Each support ring on our laboratory retort stand has a boss that hooks sideways onto a steel upright, 12 to 12.7 mm thick. This screw, turned by hand, pushes the upright into the boss's 90° V and locks it.

Measure along the screw from the apex of the V. The side of the upright that the screw meets lies at 14.5 to 15.3 mm. The boss is tapped M6 × 1 from 23.5 to 34.5 mm. The tip must draw back to 23.5 mm, still held by the full thread, to let the upright out.

The outer end carries a plastic knob, 23 mm across and 11 mm deep, which must never slip or pull off. Leave at least 10 mm for fingers between knob and boss when tight.

Users apply 1 N·m, at worst 1.2 N·m. The stand is wiped with water, detergent and 70% ethanol. We need 60,000 a year.

At 60,000 a year this is a headed part: C10C steel, cold formed, with thread and knurl rolled, then nickel plated against wiping.

At 1.2 N·m the thrust is 1.2 / (0.2 × 0.006) = 1000 N. The M6 thread's 20.1 mm² carries that at 1000 / 20.1 ≈ 50 MPa, which plain steel bears easily. A 0.6 mm chamfer leads the tip into the tapped hole.

The screw is 33 mm long under the knob. From a 12 mm upright to the outside of the boss takes 20 mm, which leaves 13 mm for fingers.

The knob is moulded over a diamond-knurled end, 5.5 mm across and 8.5 mm long. That leaves 2.5 mm of plastic over the end. The worst torque shears the plastic at 1200 / 2.75 / (π × 5.5 × 8.5) ≈ 3 MPa. A shoulder, 7.5 mm across and 0.8 mm thick, gives the knob a flat seat and keeps the plastic off the thread.

The part in OpenSCAD (millimetres):

```openscad
// Ring screw. M6, down from the knob's face at z = 0.

$fn = 96;

screw_d = 6;
ring_screw_len = 33;
tip_chamfer = 0.6;
shoulder_d = 7.5;
shoulder_h = 0.8;
knurl_d = 5.5;
round_depth = 8.5;

length = ring_screw_len;
depth = round_depth;

rotate_extrude()
    polygon([
        [0, -length],
        // chamfered tip
        [screw_d / 2 - tip_chamfer, -length],
        [screw_d / 2, -length + tip_chamfer],
        // shoulder under the knob's face
        [screw_d / 2, -shoulder_h],
        [shoulder_d / 2, -shoulder_h],
        [shoulder_d / 2, 0],
        // What a knob is moulded over, up from the knob's face.
        [knurl_d / 2, 0],
        [knurl_d / 2, depth],
        [0, depth]
    ]);
```
